Cables roll in a loop round the robot's pedestal, and they need a guard on the left side. It must come off sideways while the robot stands above it.

Heights are from the floor, and angles from straight ahead toward the left, about the base axis. The base's round rim has a radius of 279 mm, with M6 threads at 48 mm height and 4°, 80° and 156°. A hoop of the same outside radius ends at 84° and has M6 threads at 452 mm and 4° and 80°. The feet end at 38 mm height. The turning column begins at 485 mm and mustn't touch. Two things that hang below it and turn with it reach out past the rim: a cable grommet, down to 482 mm and out to a radius of 300 mm, and a thin gauge pin, down to 480.5 mm at a radius of 299 mm. The column's cable clamps hang much lower, but reach a radius of only about 270 mm.

Another guard starts at 0° and covers the right. Leave the rear open from 160° for cables and their bracket. The loop reaches a radius of about 261 mm, so keep the inside smooth. Expect spatter, dust and knocks from boots; 400 a year.

The guard follows the rim, so it is a rolled sheet with an inside radius of 279 mm. It spans 159.8°. As that is less than half a circle, it pulls off sideways with the column in place.

S235 sheet, 2 mm thick, stands kicks and spatter better than plastic. The holes are laser-cut in the flat, then the blank is rolled and powder-coated. No press tool is needed.

It reaches from 41 to 479 mm height, 3 mm above the feet and 6 mm below the turning column. The column's grommet passes over the upper edge with 3 mm to spare. The gauge pin stays outside the guard, but where the guard is pulled off under it, the gap is only 1.5 mm, so keep the guard low there. At the front it stops 0.1° short of the centre, which leaves room for the coating and for the other guard.

Five 7 mm holes take M6 button screws, three in the rim and two in the hoop. The extra millimetre takes up the scatter of rolling. Behind 84° the upper edge has no support, and the sheet's curve keeps it in shape there. Inside, the sheet is plain, with nothing for the cables to catch on.

The model, in build123d:

```python
"""Left drum half."""

import math
from build123d import *

FRONT = Plane.YZ.location


def rod(d, z0, z1):
    return Solid.make_cylinder(d / 2, abs(z1 - z0), Plane((0, 0, min(z0, z1))))


def outline(points):
    """A face inside (x, y) or (x, y, corner radius) points."""
    ends = []
    for before, point, after in zip([points[-1], *points], points, [*points[1:], points[0]]):
        corner, radius = Vector(*point[:2]), point[2] if len(point) > 2 else 0
        a, b = ((Vector(*other[:2]) - corner).normalized() for other in (before, after))
        half = math.radians(a.get_angle(b)) / 2
        reach, rise = radius / math.tan(half), radius / math.sin(half) - radius
        ends.append([corner + a * reach, corner + (a + b).normalized() * rise, corner + b * reach] if radius else [corner])
    edges = []
    for this, following in zip(ends, [*ends[1:], ends[0]]):
        if len(this) == 3:
            edges.append(Edge.make_three_point_arc(*this))
        if (following[0] - this[-1]).length > 1e-6:
            edges.append(Edge.make_line(this[-1], following[0]))
    return Face(Wire(edges))


def oblong(x0, x1, y0, y1, radius):
    return [(x1, y1, radius), (x0, y1, radius), (x0, y0, radius), (x1, y0, radius)]


DRUM_R, DRUM_SHEET, DRUM_FROM, DRUM_TO, DRUM_SPAN = 279, 2, 41, 479, 160
DRUM_ANGLES, DRUM_ROWS, DRUM_GAP = (4, 80, 156), (48, 452), 0.1


def rolled(radius, sheet, z0, z1, span):
    return Solid.revolve(Plane.XZ * outline(oblong(radius, radius + sheet, z0, z1, 0)), span, Axis.Z)


def drum_layout(side):
    """Where a half of the drum begins, its span, and its holes as angle, height and diameter."""
    screws = [(side * angle, z, 7) for z, count in zip(DRUM_ROWS, (3, 2)) for angle in DRUM_ANGLES[:count]]
    return min(side * DRUM_SPAN, 0) + DRUM_GAP, DRUM_SPAN - 2 * DRUM_GAP, screws


side = 1

first, span, screws = drum_layout(side)
with BuildPart() as drum:
    add(rolled(DRUM_R, DRUM_SHEET, DRUM_FROM, DRUM_TO, span).rotate(Axis.Z, first))
    add([Rot(0, 0, angle) * Pos(DRUM_R, 0, z) * FRONT * rod(d, -1, 4) for angle, z, d in screws], mode=Mode.SUBTRACT)

result = drum.part
```
